Between a scrap grapple's rotator and its welded head sits one flat part that hangs the whole grapple, 24 kN with its load and twice that in a snatch, and passes 1.1 kN m of turning torque. The rotator's flange above takes four M12 bolts on a 173 mm circle, at 112, 172, 292 and 352 degrees; the head's ring plate below, 416 mm outside with a 296 mm bore, takes five M12 bolts on a 340 mm circle, at 36 degrees and every 72 from there; and a round stiffener, 280 mm across and 15.88 mm thick, lies underneath inside that bore. Hoses and a valve fill the space below and need a roof against falling scrap, two hose brackets stand on the ring plate with their inner faces 195 mm from the axis, and we build 120 a year.

Everything hangs from this disc, but the stiffener takes the bending at the inner bolts. What is left to the disc alone is the ring from the stiffener's edge at 140 mm radius to the outer bolts at 170 mm. There the moment is 24,000 × 30 / (π × 280) = 819 N mm per mm. In 9.53 mm plate that is about 54 MPa on average, and 108 MPa in a snatch. The stress peaks near the bolts, so I keep this margin in S355.

The outside is 384 mm. That leaves 15 mm of steel beyond the outer holes, and 3 mm to the hose brackets. The middle stays solid, so the disc covers the head's opening and keeps scrap off the hoses.

All nine holes are 13.5 mm, which gives M12 bolts room when the rotator is lowered on. They are wider than the plate is thick, so the laser cuts them with the outline and nothing needs machining.

The part in build123d (millimetres):

```python
"""Adapter disc."""

from math import cos, radians, sin
from build123d import *

TINES = 5
PITCH = 360 / TINES
MEDIUM = 9.53
DISC_D, DISC_PCD, M12_CLEAR = 384, 340, 13.5
FLANGE_AT = 52
FLANGE_PCD, FLANGE_BOLTS = 173, (60, 120, 240, 300)  # four M12 bolts on the usual rotator flange's circle


def polar(centre, r, angle):
    return (centre[0] + r * cos(radians(angle)), centre[1] + r * sin(radians(angle)))


ORIGIN = (0, 0)
FLANGE_BOLT_AT = [polar(ORIGIN, FLANGE_PCD / 2, FLANGE_AT + a) for a in FLANGE_BOLTS]

with BuildPart() as disc:
    with BuildSketch():
        Circle(DISC_D / 2)
        with PolarLocations(DISC_PCD / 2, TINES, PITCH / 2):
            Circle(M12_CLEAR / 2, mode=Mode.SUBTRACT)
        with Locations(FLANGE_BOLT_AT):
            Circle(M12_CLEAR / 2, mode=Mode.SUBTRACT)
    extrude(amount=MEDIUM)

result = disc.part
```
